The knife of a bag sealer's cutter slides up and down in this body. The body is held by two M3 screws, 10.8 mm either side of centre, against a carriage face 32 mm long and 10.6 mm high. Datum is that face's centre. The knife lies against the face: a strip 15 mm wide and 2 mm thick, then a 0.5 mm blade, then a screw head 5.5 mm across and 3 mm high, 16 mm up. Released, the blade's tip is 14.5 mm below the datum and must be covered. Pressed, the knife goes down 8 mm, until a shoulder that rests 42 mm up lands on the body. A finger of 3 x 2 mm, 6 mm to one side and 6.35 mm from the face, ends 31 mm up and stands on a spring 3.7 mm across and 22 mm long. The knife must lift out for a new blade. On the body's side of the face the arm is 14 mm away, and pin ends that stand out of it 12 mm; on the other side the carriage's rail is 4 mm away; film lies 18.5 mm below the datum. Hand force 60 N; 1,500 a year.

All the guiding can be cut from one side and one end, so the body is a 28 x 10 mm aluminium flat, 6061-T6, sawn to 51 mm and milled. At 10 mm thick it passes the arm with 4 mm to spare, and the pin ends with 2 mm.

It reaches from 17 mm below the datum, which puts the tip 2.5 mm inside and stays 1.5 mm off the film, to 34 mm above, where the shoulder lands after 8 mm. A groove 15.3 mm wide and 2.8 mm deep guides strip and blade with 0.3 mm of play. A way 6 mm wide reaches 6 mm deep for the screw head, and ends 4 mm above the datum, 1.25 mm below the pressed head. Beside it a 4 mm well, 25 mm deep, holds the spring and 3 mm of the finger.

The 4 mm left behind the way takes an M3 stop screw, 20.25 mm up. It touches the screw head when the knife is released; take it out and the knife lifts out. The fixing threads sit in the middle of the ribs beside the groove.

The body alone does not cover the blade: the groove is open toward the carriage, whose face ends 5.3 mm below the datum, so the edges would lie bare on that side from 7 mm below down to the tip. A 1 mm stainless steel plate, 28 x 11.5 mm, therefore closes the groove from 5.5 to 17 mm below. Two M2 x 5 pan-head screws with thread locker hold it, in threads 6 mm deep in the ribs; with heads 1.6 mm high it stands out 2.6 mm of the 4 mm to the rail.

The lower end is closed to fingertips too. A body that ended 15 mm below would hide the tip by only 0.5 mm, and a way that ran right through would leave a 6 x 6 mm hole at the point, for which ISO 13857 asks 5 mm of distance. With the way ended higher up, only the groove's 2.8 mm slot is open; that asks 2 mm, and the tip is 2.5 mm inside.

CAD program (OpenSCAD, mm):

```openscad
/* Slider. The origin is the datum; y points up, z from the body toward the carriage. */

$fn = 96;
eps = 0.01;

SLIDER_L = 28;
SLIDER_T = 10;
SLIDER_Z = [-17, 34];
HANDLE_W = 15;
HANDLE_T = 2;
HANDLE_R = 1.6;
HANDLE_PLAY = 0.15;
BLADE_T = 0.5;
GROOVE_W = HANDLE_W + 2 * HANDLE_PLAY;
GROOVE = HANDLE_T + BLADE_T + 2 * HANDLE_PLAY;
BLADE_SCREW = 16;
HEAD_WAY = [6, 6];  // the head of the blade's screw runs in a way this wide and deep
WAY_END = 4;  // the way stops here, so that no fingertip reaches the point from below
STOP_SCREW = BLADE_SCREW + (5.5 + 3) / 2;  // meets that head; with it out, handle and blade lift out
FINGER_W = 3;  // the handle's finger stands on a spring in a well
FINGER_IN = 3;
WELL_D = 4;
BLADE_SPRING_L = 22;
WELL_X = (FINGER_W - HANDLE_W) / 2;
WELL_Z = -HANDLE_PLAY - 1.5 * HANDLE_T - 2 * HANDLE_R;
WELL_FLOOR = SLIDER_Z[1] - FINGER_IN - BLADE_SPRING_L;
SLIDER_SCREWS = [-10.8, 10.8];
PLATE_TOP = -5.5;  // a plate, a piece of its own, closes the groove from here down
PLATE_THREAD = 6;
PLATE_SCREWS = [for (x = SLIDER_SCREWS) [x, (SLIDER_Z[0] + PLATE_TOP) / 2]];  // M2

height = SLIDER_Z[1] - SLIDER_Z[0];
way_l = SLIDER_Z[1] - WAY_END + HEAD_WAY[0];  // its upper round lies beyond the body

// A block of the slider's full height, from the carriage face into the body.
// A cutter extends by over past the ends and the carriage face.
module block(width, depth, over = 0) {
    translate([-width / 2, SLIDER_Z[0] - over, -depth])
        cube([width, height + 2 * over, depth + over]);
}

module way() {
    r = HEAD_WAY[0] / 2;
    translate([0, WAY_END, -HEAD_WAY[1]])
        linear_extrude(HEAD_WAY[1] + eps)
            hull()
                for (y = [r, way_l - r])
                    translate([0, y]) circle(r);
}

module screws() {
    for (p = concat([for (x = SLIDER_SCREWS) [x, 0]], [[0, STOP_SCREW]]))
        translate([p[0], p[1], -SLIDER_T - eps])
            cylinder(d = 3, h = SLIDER_T + 2 * eps);
}

module well() {
    translate([WELL_X, WELL_FLOOR, WELL_Z])
        rotate([-90, 0, 0])
            cylinder(d = WELL_D, h = SLIDER_Z[1] - WELL_FLOOR + eps);
}

module plate_screws() {
    for (p = PLATE_SCREWS)
        translate([p[0], p[1], -PLATE_THREAD])
            cylinder(d = 2, h = PLATE_THREAD + eps);
}

module slider() {
    difference() {
        block(SLIDER_L, SLIDER_T);
        block(GROOVE_W, GROOVE, eps);
        way();
        screws();
        plate_screws();
        well();
    }
}

slider();
```
